This is the driver's cab of a palm-sized wooden bulldozer, and also the child's handle. Take the blade's pivot axis as datum. The pale beech deck lies 6 mm below it, flat from 14 mm ahead to 39 mm behind.

A 5.9 mm pivot dowel passes across the cab and must turn freely in it. The blade's arms run on both sides, inner faces 23 mm apart, and the cab limits their side play. The blade joins them and swings right over the top, its back 30 mm from the axis all the way round.

Two 5.9 mm dowels stand 7 mm out of the deck, 19.5 mm behind the axis and 5 mm each side of centre. The hand presses with 50 N, and a 90 N pull must not remove the cab. It should be dark, unpainted and recognisable as a cab. Quantity: 10,000 a year.

A solid mahogany block gives the dark colour and a good grip. It is 22 mm wide, which leaves 0.5 mm to each arm, and 27 mm high. The front is upright and the back slopes from 34 mm long at the base to 26 mm at the roof. That slope and a 1 mm corner radius keep the rear roof corner 28.4 mm from the pivot, 1.6 mm inside the blade's path.

A 15.5 mm window bored right across makes it read as a cab. It leaves 2.1 mm of wood to the 6.5 mm pivot bore and about as much to the dowel holes. Those are 8 mm deep, 1 mm more than the dowels need, for spare glue.

The lower edges stay sharp, so the glue face is about 690 mm²; 90 N straight up puts 0.13 MPa on it. Window, bore and outline are cut from the side, and the dowel holes in a jig.

CAD program (FreeCAD, mm):

```python
"""Cab. Origin: the middle of the lower front edge."""

import FreeCAD as App
import Part
from FreeCAD import Vector

EDGE_R = 1  # routed and planed edges
DOWEL_HOLE = 6  # glued seat for 6 mm dowel rod
RUNNING_BORE = 6.5  # the pivot dowel turns in this through bore
CAB_L, CAB_W, CAB_H = 34, 22, 27
ROOF_L = 26
CAB_FRONT_Y = -17.5
WINDOW_D = 15.5
WINDOW_AT, PIVOT_AT = (16, 15), (6.5, 6)  # behind the cab's front, above the deck
PIN_PITCH = 10
PIN_Y = 8.5
PIN_IN_CAB = 8
PIN_XS = (-PIN_PITCH / 2, PIN_PITCH / 2)

profile = [(0, 0), (CAB_L, 0), (ROOF_L, CAB_H), (0, CAB_H), (0, 0)]
side = Part.Face(Part.makePolygon([Vector(-CAB_W / 2, y, z) for y, z in profile]))
cab = side.extrude(Vector(CAB_W, 0, 0))
# every edge but those around the bottom
cab = cab.makeFillet(EDGE_R, [e for e in cab.Edges if e.BoundBox.ZMax > CAB_H / 2])

window = Part.makeCylinder(
    WINDOW_D / 2, 2 * CAB_W, Vector(-CAB_W, *WINDOW_AT), Vector(1, 0, 0)
)
pivot = Part.makeCylinder(
    RUNNING_BORE / 2, 2 * CAB_W, Vector(-CAB_W, *PIVOT_AT), Vector(1, 0, 0)
)
pins = [
    Part.makeCylinder(DOWEL_HOLE / 2, PIN_IN_CAB, Vector(x, PIN_Y - CAB_FRONT_Y, 0))
    for x in PIN_XS
]

result = cab.cut([window, pivot] + pins)
Part.show(result)
```
